- Job: hold one end of a drone's leg square to a flat plate, and let go of it for service.
- Leg: aluminium tube, 18 mm outside, 16 mm inside. Wires run through one of the legs, so the tube's bore must stay open.
- Plate: 3 mm thick, with four 4.5 mm holes on a 30 mm square round the leg's axis. Two plate edges lie 20 mm from that axis. At the leg with the wires, the plate also has a 14 mm hole on the axis, with a rubber grommet whose 16 mm lip stands 1.5 mm proud on the socket's side.
- The same piece serves at the top and the bottom of each leg.
- Hard landing: 250 N along the leg into the socket, with 75 N sideways at the leg's middle, 140 mm from the plate.
- Flight: about 30 N pulling the leg out.
- Outdoors, wet ground. 160 a year.

The sideways load gives 75 N x 0.14 m = 10.5 N m at the plate, so the socket needs depth as well as grip. I mill it from 6061 and anodise it against the wet.

A 40 mm square flange, 4 mm thick, reaches just to the plate's edges. On it stands a 24 mm boss, 32 mm high overall, with an 18.1 mm seat 30 mm deep. The leg's end rests on a 2 mm floor, so landing force doesn't depend on the clamp. A 16 mm hole through that floor matches the tube's bore and lets the wires pass.

For the pull-out load, one side of the boss is slit 1.5 mm wide and closed by an M4 screw through two ears. The slit runs down to about 15 mm above the plate, so the lower boss stays a whole ring. The ears are cut free underneath so that they can bend. An 80 mm saw makes the cut in one plunge and clears the boss's far wall by 1 mm. Its centre stands out beyond the ears' rounded ends, which leaves room for collars up to 40 mm across. A 50 mm saw would have to bring its centre down to 7 mm above the boss for the same depth, and the collars that clamp such a saw on its 13 mm bore are wider than the 14 mm this leaves.

The part in CadQuery (millimetres):

```python
"""Leg socket."""

import cadquery as cq

CLEAR4 = 4.5
LEG_D = 18
SOCKET_FLANGE, SOCKET_FLANGE_T, SOCKET_CORNER, SOCKET_PITCH = 40, 4, 4, 30
SOCKET_D, SOCKET_H = 24, 32
SOCKET_SEAT, SOCKET_FLOOR, SOCKET_WAY = 18.1, 2, 16
EAR_X, EAR_Z, EAR_R, EAR_W, EAR_FILLET = 17, 26.5, 5.5, 12, 3.2
SLIT, SAW_D, SAW_AT = 1.5, 80, (27, 51)  # the saw's collars clear the boss and its ears
LEAD_IN = 0.5


def socket_boss():
    """The boss with the footprint of its ears."""
    height = SOCKET_H - SOCKET_FLANGE_T
    plane = cq.Workplane("XY", origin=(0, 0, SOCKET_FLANGE_T))
    ears = plane.box(EAR_X + EAR_R, EAR_W, height, centered=(False, True, False))
    return (
        plane.circle(SOCKET_D / 2)
        .extrude(height)
        .union(ears)
        .edges("|Z")
        .filter(lambda e: 0 < e.Center().x < SOCKET_D / 2)
        .fillet(EAR_FILLET + 2)
    )


def ear_relief():
    """What is cut away under and round the ears, seen along the clamp screw."""
    left, right = SOCKET_D / 2 + LEAD_IN, EAR_X + EAR_R + 10
    bottom, top = SOCKET_FLANGE_T, EAR_Z - EAR_R
    return (
        cq.Workplane("XZ")
        .moveTo(right, bottom)
        .lineTo(right, SOCKET_H + EAR_R)
        .lineTo(EAR_X, SOCKET_H + EAR_R)
        .lineTo(EAR_X, EAR_Z + EAR_R)
        .threePointArc((EAR_X + EAR_R, EAR_Z), (EAR_X, top))
        .lineTo(left + EAR_FILLET, top)
        .tangentArcPoint((left, top - EAR_FILLET), relative=False)
        .lineTo(left, bottom + EAR_FILLET)
        .tangentArcPoint((left + EAR_FILLET, bottom), relative=False)
        .close()
        .extrude(SOCKET_D / 2, both=True)
    )


flange = (
    cq.Workplane("XY")
    .box(SOCKET_FLANGE, SOCKET_FLANGE, SOCKET_FLANGE_T, centered=(True, True, False))
    .edges("|Z")
    .fillet(SOCKET_CORNER)
    .faces(">Z")
    .workplane(origin=(0, 0, SOCKET_FLANGE_T))
    .rarray(SOCKET_PITCH, SOCKET_PITCH, 2, 2)
    .hole(CLEAR4)
)

clamp_screw = cq.Workplane("XZ").moveTo(EAR_X, EAR_Z).circle(CLEAR4 / 2).extrude(SOCKET_D / 2, both=True)
saw = cq.Workplane("XZ").moveTo(*SAW_AT).circle(SAW_D / 2).extrude(SLIT / 2, both=True)

result = (
    flange.union(socket_boss())
    .cut(ear_relief())
    .cut(clamp_screw)
    .faces(">Z")
    .workplane(origin=(0, 0, SOCKET_H))
    .cskHole(SOCKET_SEAT, LEG_D + 2 * LEAD_IN, 90, depth=SOCKET_H - SOCKET_FLOOR)
    .faces(">Z")
    .workplane(origin=(0, 0, SOCKET_H))
    .hole(SOCKET_WAY)
    .cut(saw)
)
```
